- Joins a lifting rod to the sensor head on top of a robot's mast.
- Datum: underside of the head's 6 mm floor, with z up.
- Above: one M10 × 20 screw through the floor, on the axis.
- Below: the rod's end at z −20. It is 25 mm outside, with an M20 × 2.5 thread 24 mm deep.
- With the mast down, the part lands on a flat collar at z −20. A 35 mm rod wiper in the collar, flush with its top, must not be touched on its outer case.
- A 40 mm guide tube stands 62 mm from the axis.
- Loads: 7 kg moving mass, 3 g sideways with its centre 50 mm above the floor; 800 N when landing.
- Rain and spray; 100 a year.

This is a stud, a stop and a seat in one turned piece.

The M20 stud reaches 22 mm down, 2 mm short of the rod's thread end, so the shoulder seats on the rod. Its body is 44 mm across. A flat underside would cover the 35 mm wiper with no gap, so it would touch the case, and a wiper that stands slightly proud would take the landing. The underside therefore has a ring-shaped recess from 25 to 36 mm across, 1 mm deep. It bears on the collar outside the wiper, on π/4 × (43² − 36²) = 434 mm², and 800 N presses with 1.8 MPa.

Towards the top it widens to 62 mm to support the thin floor. That leaves 11 mm to the guide tube.

The M10 thread is 16 mm deep for 14 mm of screw. Its drill runs on into the 16.4 mm relief behind the stud's thread, the weakest section. There, 206 N × 72 mm over 402 mm³ gives 37 MPa, which 6061 carries easily while keeping weight off the mast.

Thread lock must stop the stud from unscrewing.

The part in OpenSCAD (millimetres):

```openscad
// Rod flange.

$fn = 96;

PITCH = 1.5;  // M10, metric coarse
MAST_STROKE = 550;
HEAD_Z = 1890;
COLLAR_Z = 1280;
COLLAR_H = 40;
ROD_FLANGE_H = HEAD_Z - MAST_STROKE - COLLAR_Z - COLLAR_H;  // lands on the collar
eps = 0.01;

// A round piece from its half section through [diameter, z].
module turned(points) {
    rotate_extrude()
        polygon([for (p = points) [p[0] / 2, p[1]]]);
}

// A blind tapped hole from z = 0 down; it is drilled three pitches deeper.
module tapped(d, depth) {
    core = d - PITCH;
    bottom = depth + 3 * PITCH;
    turned([
        [0, eps], [d, eps], [d, -depth], [core, -depth],
        [core, -bottom], [0, -bottom - 0.3 * core]
    ]);
}

seat = -ROD_FLANGE_H;
stud_chamfer = 1.5;
seat_chamfer = 0.5;

difference() {
    // the recess in its seat clears the rod wiper, so it lands on the collar alone
    turned([
        [0, seat - 22],
        [20 - 2 * stud_chamfer, seat - 22], [20, seat - 22 + stud_chamfer],
        [20, seat - 5], [16.4, seat - 5], [16.4, seat],
        [25, seat], [25, seat + 1], [36, seat + 1], [36, seat],
        [44 - 2 * seat_chamfer, seat], [44, seat + seat_chamfer],
        [44, -10], [62, -7], [62, 0], [0, 0]
    ]);
    tapped(10, 16);
}
```
